The upper deck of a small camera drone carries the battery and closes the body. Dimensions in mm from the aircraft's centre, y rearward.

- It rests on eight posts with M2 threads, at (±12.3, -73.7), (±12.3, -48), (±12.3, -2.3) and (±9.7, 37).
- Two upright camera plates, 1.5 thick, enter it with tabs 5.5 long at (±10.75, -64.3).
- The camera pivots at y = -64.3, 9.3 below this deck. Its lens, 12.2 in diameter, reaches 13.2 from the pivot and tilts from level to 40° up.
- A strap 13 wide loops round deck and battery at y = -25.2 and must not creep along.
- Two battery wires, each 2.3 thick, rise at the rear near the centre line.
- In a 20 g landing a 100 g battery presses down with 20 N.

Yearly need: 1,000, with cost ahead of the last few grams.

I check the thickness against the 20 N battery load. Between posts 45.7 mm apart it gives a moment of 20 × 45.7 / 4 = 229 N mm. Beside the largest window two rails of 6.7 mm remain; at 1.5 mm thick they see about 45 MPa. Aluminium 7075-T6 yields near 480, so 1.5 mm is ample for landing and leaves a reserve for crashes. The plate is routed and drilled from sheet in one set-up.

At the nose the edge is cut back between two ears. The ears reach the front posts, and the lens tilts up between them. The plate narrows to 28 mm where the strap passes and widens again at both ends of that waist, so the strap can shift 2 to 3 mm either way but creep no further. A notch between the two rear ears lets the battery wires rise.

The slots for the camera plates have relieved corners, so square tabs enter fully. The remaining windows save mass.

The part in CadQuery (millimetres):

```python
"""Top plate."""

from math import sin, tan
import cadquery as cq

TOP_T = 1.5
SIDE_T = 1.5
CORNER_R = 1  # least corner of a routed outline
M2_CLEAR = 2.2
NOSE_POST, FRONT_POST, REAR_POST, TAIL_POST = (12.3, -73.7), (12.3, -48), (12.3, -2.3), (9.7, 37)
TOP_EDGE = [(0, -65.3), (5.6, -68), (9.6, -77, 3), (15.6, -77, 3), (15.6, -61.5), (14.9, -60), (14.9, -53.5), (16.2, -51.5), (16.2, -38, 2), (14, -34.5),
            (14, -16.5), (16.2, -13, 2), (16.2, 5, 6), (12.7, 40.2, 2.8), (7, 40.2, 2.8), (5, 33.6, 2), (0, 32)]
BROW_WINDOW = [(0, -51), (4, -48.5), (4, -39.5), (0, -41.5)]
EYE_WINDOW = [(3.8, -54.5), (3.8, -58.5), (6, -60), (9.7, -58), (9.7, -55.3), (6.5, -52.8)]
STRAP_WINDOW = [(0, -36.5), (7.3, -33), (7.3, -18.5), (0, -14.5)]
MIDDLE_WINDOW = [(0, -8.8), (4.2, -10.5), (4.2, 5), (0, 7.5)]
TAIL_WINDOW = [(3.4, 13.3), (8, 10.7), (9.7, 12), (8.5, 28), (6.5, 29.2), (3.4, 27)]
BAY_W = 20
PIVOT_Y = -64.3
TAB_L = 5.5
RELIEF_D = 1.3
TAB_PLAY = (0.1, 0.05)  # a side, across and along the slot


def pair(*points):
    """Each point of the left side with its twin on the right."""
    return [(side * x, *rest) for x, *rest in points for side in (1, -1)]


def whole(half):
    """A symmetric outline from its left half."""
    return half + [(-x, *rest) for x, *rest in reversed(half) if x]


def outline(corners):
    """A polygon with round corners (x, y, radius)."""
    points = [cq.Vector(*corner[:2]) for corner in corners]
    wire = cq.Workplane("XY")
    for k, at in enumerate(points):
        radius = (*corners[k], CORNER_R)[2]
        back, on = (points[k - 1] - at).normalized(), (points[(k + 1) % len(points)] - at).normalized()
        half = back.getAngle(on) / 2
        start, end = at + back * (radius / tan(half)), at + on * (radius / tan(half))
        middle = at + (back + on).normalized() * (radius * (1 / sin(half) - 1))
        wire = wire.lineTo(start.x, start.y) if k else wire.moveTo(start.x, start.y)
        wire = wire.threePointArc((middle.x, middle.y), (end.x, end.y))
    return wire.close()


def both(corners):
    """A window on the left and its twin on the right."""
    return [corners, [(-x, *rest) for x, *rest in corners]]


def tab_slots():
    """The slots for the side plates' tabs. The corners are relieved sideways, so the ends stay whole."""
    width, length = SIDE_T + 2 * TAB_PLAY[0], TAB_L + 2 * TAB_PLAY[1]
    tabs = pair(((BAY_W + SIDE_T) / 2, PIVOT_Y))
    ends = [(x, y + side * (length - RELIEF_D) / 2) for x, y in tabs for side in (1, -1)]
    reliefs = cq.Workplane("XY").pushPoints(ends).slot2D(width + RELIEF_D, RELIEF_D).extrude(TOP_T)
    return cq.Workplane("XY").pushPoints(tabs).rect(width, length).extrude(TOP_T).union(reliefs)


def battery_windows():
    """The windows that this plate shares with the foam pad glued on it under the battery."""
    return [whole(STRAP_WINDOW), whole(MIDDLE_WINDOW), *both(TAIL_WINDOW)]


plate = outline(whole(TOP_EDGE)).extrude(TOP_T)
for window in [whole(BROW_WINDOW), *both(EYE_WINDOW), *battery_windows()]:
    plate = plate.cut(outline(window).extrude(TOP_T))
plate = plate.cut(tab_slots())

result = (
    plate.faces(">Z")
    .workplane(origin=(0, 0, TOP_T))
    .pushPoints(pair(NOSE_POST, FRONT_POST, REAR_POST, TAIL_POST))
    .hole(M2_CLEAR)
)
```
